A swinging roller gate hangs on a fixed 15 mm axle that passes through a conveyor's side rail, a steel channel 180 mm high, 50 mm deep and 4 mm thick, open toward the gate arm. The axle lies 64 mm above the channel's middle; from the web's face on the open side, the flange tips are 46 mm away, and the arm's bearing, which loads the axle with up to 1.1 kN, has its middle at 113 mm. The axle needs a second support near that bearing, in line with its hole in the web and no farther out than 55 mm, for 40 conveyors a year.

Held by the web alone, the axle would bend over 113 mm: 1,100 x 113 / 331 = 375 MPa. A support at the flange tips shortens that, and the tips are a ready seat for it.

So a flat plate of 6 mm S235 closes the channel there. Its outer face lies at 52, the overhang drops to 61 mm, and the axle's stress to about 203 MPa.

The plate is 180 high, to reach both flanges, where it can be welded, and 80 wide. Its hole is 15.2, for an axle that slides in with little play, and lies 64 above the middle. The outline is laser-cut; the hole is drilled in line with the one in the rail, since 0.2 mm of play forgives little error between the two.

The part in CadQuery (millimetres):

```python
"""Pivot plate. +Y is up and +Z points to the web; the origin lies at the channel's middle height, on the plate's outer face, 52 mm from the web's face."""

import cadquery as cq

ROLLER_Z = 800
AXLE_D = 15
RAIL = (180, 50, 4)
RAIL_Z = 736
PIVOT_PLATE, PIVOT_PLAY = (80, RAIL[0], 6), 0.2  # closes the rail's channel, to carry the axle next to the gate's bearing

size = PIVOT_PLATE
d = AXLE_D + PIVOT_PLAY
radius = 2

result = (
    cq.Workplane("XY")
    .box(*size, centered=(True, True, False))
    .edges("|Z")
    .fillet(radius)
    .cut(cq.Workplane("XY").center(0, ROLLER_Z - RAIL_Z).circle(d / 2).extrude(size[2]))
)
```
